Inside a servo, one compound gear turns freely on a ground 1.5 mm shaft at up to 970 rpm, in grease, and this part is its pinion and its hub. Heights count from the pinion's lower end. A fixed bush ends at -0.1 mm and another gear begins at 3.5 mm. A brass wheel, 1.2 mm wide, is fixed round the lower end; its bore will be reamed 0.03 mm under whatever seat you provide. The pinion drives a steel wheel of module 0.3 whose face lies from 1.6 to 3.2 mm. The centre distance is 6.0 mm, and that wheel can have 31 or 32 teeth, with a shift of -0.5. The stalled torque is 28 N mm, and 50,000 are made yearly.

The choice is eight teeth with 32 or nine with 31, since both give 6.0 mm. Over a 1.52 mm bore, eight teeth leave a rim of only 0.185 mm under their roots; nine leave 0.335 mm. Nine it is, for a ratio of 3.4 instead of 4.

- **Material:** the teeth push with 28 / 1.35 = 21 N and meet more often than the wheel's. They are 42CrMo4, turned, reamed, hobbed and hardened to 50 HRC.
- **Seat for the wheel:** the lower 1.2 mm of the teeth is turned down to the 2.7 mm pitch circle and ground after hardening. The brass bore, at 2.67 mm, grips these lands. A small taper at the end leads it on.
- **Teeth:** shift +0.5, hobbed 0.03 mm deeper for backlash, tips on 3.51 mm.
- **Length:** 3.4 mm, which leaves 0.1 mm free at each end.
- **Bore:** 0.02 mm of running play on the shaft.

CAD program (build123d, mm):

```python
"""Second pinion."""

import math
from build123d import *

MODULE = 0.3
BACKLASH = 0.08  # in a mesh: room for the scatter of the moulded seats, and for the gears' runout
STAGE_3 = (MODULE, 9, 31, BACKLASH)  # nine teeth leave a rim round the centre shaft
PRESSURE_ANGLE = 20
SHIFT = 0.5  # plus on the pinions, minus on the wheels: the centre distances stay standard
PINION_ADDENDUM = 0.85  # in modules: topped, to keep a land on the tips
HOB_SINK = 0.03  # the pinions are hobbed so much deeper, which thins their teeth and clears the wheels' tips
FLOAT = 0.1  # free at each end of the gear
SHAFT_D = 1.5
RUNNING_PLAY = 0.02  # a reamed bore on a ground pivot
SHAFT_BORE = SHAFT_D + RUNNING_PLAY
WHEEL_2_Z, WHEEL_2_W = 20.5, 1.2
WHEEL_4_Z = 24
PINION_2_L = WHEEL_4_Z - FLOAT - WHEEL_2_Z
BREAK = 0.1


def pinion_d(stage):
    module, teeth = stage[:2]
    return module * (teeth + 2 * (PINION_ADDENDUM + SHIFT))


def stub_d(stage):
    module, teeth = stage[:2]
    return module * teeth


def pinion_teeth(stage):
    """Their number, their shift as hobbed, and no further thinning."""
    return stage[1], SHIFT - HOB_SINK / stage[0], 0


def tooth_outline(stage, teeth, shift, thinning, tip_d):
    """Involute teeth, the first on +x."""
    module, pressure = stage[0], math.radians(PRESSURE_ANGLE)
    pitch_r = module * teeth / 2
    base_r = pitch_r * math.cos(pressure)
    root_r, tip_r = pitch_r - (1.25 - shift) * module, tip_d / 2
    thickness = module * (math.pi / 2 + 2 * shift * math.tan(pressure)) - thinning

    def flank(r, middle, side):
        roll = math.acos(base_r / max(r, base_r))
        half = thickness / (2 * pitch_r) + math.tan(pressure) - pressure - math.tan(roll) + roll
        return r * math.cos(middle + side * half), r * math.sin(middle + side * half)

    step, radii = 2 * math.pi / teeth, (base_r, (base_r + tip_r) / 2, tip_r)
    with BuildSketch() as outline:
        with BuildLine():
            for middle in (k * step for k in range(teeth)):
                for side in (-1, 1):
                    Line(flank(root_r, middle, side), flank(base_r, middle, side))
                    ThreePointArc(*[flank(r, middle, side) for r in radii])
                RadiusArc(flank(tip_r, middle, -1), flank(tip_r, middle, 1), -tip_r)
                RadiusArc(flank(root_r, middle, 1), flank(root_r, middle + step, -1), -root_r)
        make_face()
    return outline.sketch


stage = STAGE_3
length = PINION_2_L
stub = WHEEL_2_W
bore = SHAFT_BORE

tip_r, stub_r = pinion_d(stage) / 2, stub_d(stage) / 2
with BuildPart() as gear:
    with BuildSketch(Plane.XZ):
        Polygon((bore / 2, 0), (stub_r - BREAK / 2, 0), (stub_r, 2 * BREAK), (stub_r, stub), (tip_r, stub),
                (tip_r, length - BREAK), (tip_r - BREAK, length), (bore / 2 + BREAK, length), (bore / 2, length - BREAK), align=None)
    revolve(axis=Axis.Z)
    extrude(tooth_outline(stage, *pinion_teeth(stage), pinion_d(stage) + 0.02), amount=length, mode=Mode.INTERSECT)

result = gear.part
```
